Two of these keep a small flying boat from dropping a wing on the water; 200 are needed a year. x is measured from the boat's nose (aft negative), depth down from the wing's underside.

- The wing tip runs from x -668 to -752 mm.
- Its underside has a pocket centred on x -739 mm: 17 mm long, 18.1 mm inward from the tip, 4.3 mm deep.
- Pushed right under, one float must lift at least 0.3 N, with its middle no more than 15 mm inboard of the tip.
- It should ride up over the water when it touches at speed, and let go cleanly behind.
- It may hang at most 30 mm deep, to stay clear when the hull planes.
- The same piece should serve left and right.

Lift comes from volume, so the float is solid foam: no cavity can fill with water. Its side view has about 1,990 mm² and it is 18 mm thick, which gives 36 ml or 0.35 N.

It hangs 23 mm deep. The bow is an arc that runs tangent into a flat keel 65 mm long, so it rides up instead of digging in. The keel ends in a sharp heel 26 mm behind the top edge, where the water breaks away.

Both faces are flat, so one profile cut on the router makes it from a slab, and the same piece fits either tip. A tenon 10 mm long and 4 mm high locates it and leaves 0.3 mm for glue above. The cutter's 3.5 mm radii at the tenon's root widen it to 17 mm, the length of the pocket.

CAD program (CadQuery, mm):

```python
"""Tip float. Side view; y = 0 is the wing's underside."""

import cadquery as cq

POCKET_R = 3.5
FLOAT_DEPTH, FLOAT_X, FLOAT_KEEL_X, FLOAT_HEEL_H = 23, (-670, -757), (-718, -783), 2
FLOAT_W, TENON_X, TENON_L = 18, -739, 10  # solid, with a tenon in the wing
KEY_T = 4

toe, heel = FLOAT_KEEL_X
tenon = cq.Workplane("XY").center(TENON_X, 0).rect(TENON_L, 2 * KEY_T).extrude(FLOAT_W)
tip = (
    cq.Workplane("XY")
    .moveTo(FLOAT_X[0], 0)
    .lineTo(FLOAT_X[1], 0)
    .lineTo(heel, FLOAT_HEEL_H - FLOAT_DEPTH)
    .lineTo(heel, -FLOAT_DEPTH)
    .lineTo(toe, -FLOAT_DEPTH)
    .tangentArcPoint((FLOAT_X[0], 0), relative=False)
    .close()
    .extrude(FLOAT_W)
    .union(tenon)
    .edges("|Z")
    .edges(cq.selectors.BoxSelector((TENON_X - TENON_L, -0.01, 0), (TENON_X + TENON_L, 0.01, FLOAT_W)))
    .fillet(POCKET_R)
)

result = tip
```
